Two toothed link ends of a robot arm are drawn together by a ring in two halves, and this is the half that receives the screws; five couplings an arm make 15,000 a year. From the seam's middle plane, each link end is 95 mm across for the first 1.4 mm and widens, up to 2.7 mm away, to a ridge 98 mm across whose back starts 3.3 mm away and falls at 30° to a neck 93 mm across, while the shoulders beyond stand at least 13 mm apart and 116 mm across, with a 1.5 mm rubber band to lie flush over the ring. The other half sends two M4 × 16 screws of class 12.9 across the split, 51.5 mm either side of the axis, with their heads seated 7 mm beyond the split's middle, and the pair must resist 8 kN that pushes the links apart when the joint's brake slips.

The ring works as a wedge: as the screws close it, two 30° flanks pull the ridges together. Only those flanks may touch, so the profile keeps 0.4 mm clear over the ridges and 0.5 mm at the necks. A 2.5 mm gap between the halves leaves travel for tightening.

The screws engage 7.75 mm, nearly twice their diameter, in 9 mm of thread. That and the wedge pressure call for 7075-T6.

Between the two grooves a rib stays inside, at 47.9 mm radius, 0.4 mm clear of the link ends where they are 95 mm across. If the groove ran straight across at 49.4 mm, only about 0.1 mm of metal would remain beside each thread.

The section is 12 mm wide, at least 0.5 mm clear of each shoulder, and 113 mm across for the band to lie on. I turn the whole ring, drill it and slit it, so both flanks come from one set-up.

The part in OpenSCAD (millimetres):

```openscad
// Large tapped clamp.

$fn = 360;

r = 58;
BAND_T = 1.5;
EDGE = 0.4;  // lead-in chamfers
FLANK = 30;
NECK = 11.5;
COVE = 10.5;
RIDGE = 9;
RIDGE_Z = 3.3;
CLAMP_W = 12;
CLAMP_GAP = 2.5;
CLAMP_SCREW_IN = 6.5;
SCREW_D = 4;
PITCH = 0.7;
TAP_DEPTH = 9;
eps = 0.01;

// A tapped hole going up from the origin, with its pilot hole and drill point
module tapped_hole(d, depth, pitch) {
    pilot = d - pitch;
    deep = depth + 2 * pitch;
    rotate_extrude()
        polygon([
            [0, -eps], [d / 2, -eps], [d / 2, depth],
            [pilot / 2, depth], [pilot / 2, deep],
            [0, deep + pilot / 2 * tan(20)]
        ]);
}

module clamp_profile(r) {
    half = [
        [r - COVE + 0.4, 1.1],
        [r - RIDGE + 0.4, 2],
        [r - RIDGE + 0.4, RIDGE_Z - 0.4 * tan(FLANK)],
        [r - NECK + 0.5, RIDGE_Z + (NECK - RIDGE - 0.5) * tan(FLANK)],
        [r - NECK + 0.5, CLAMP_W / 2],
        [r - BAND_T - EDGE, CLAMP_W / 2],
        [r - BAND_T, CLAMP_W / 2 - EDGE]
    ];
    polygon(concat(half, [for (i = [len(half) - 1 : -1 : 0]) [half[i][0], -half[i][1]]]));
}

module clamp() {
    difference() {
        rotate_extrude() clamp_profile(r);

        translate([-r - 1, -CLAMP_GAP / 2, -CLAMP_W])
            cube([2 * r + 2, 2 * r, 2 * CLAMP_W]);

        for (x = [r - CLAMP_SCREW_IN, CLAMP_SCREW_IN - r])
            translate([x, -CLAMP_GAP / 2, 0])
                rotate([90, 0, 0])
                    tapped_hole(SCREW_D, TAP_DEPTH, PITCH);
    }
}

clamp();
```
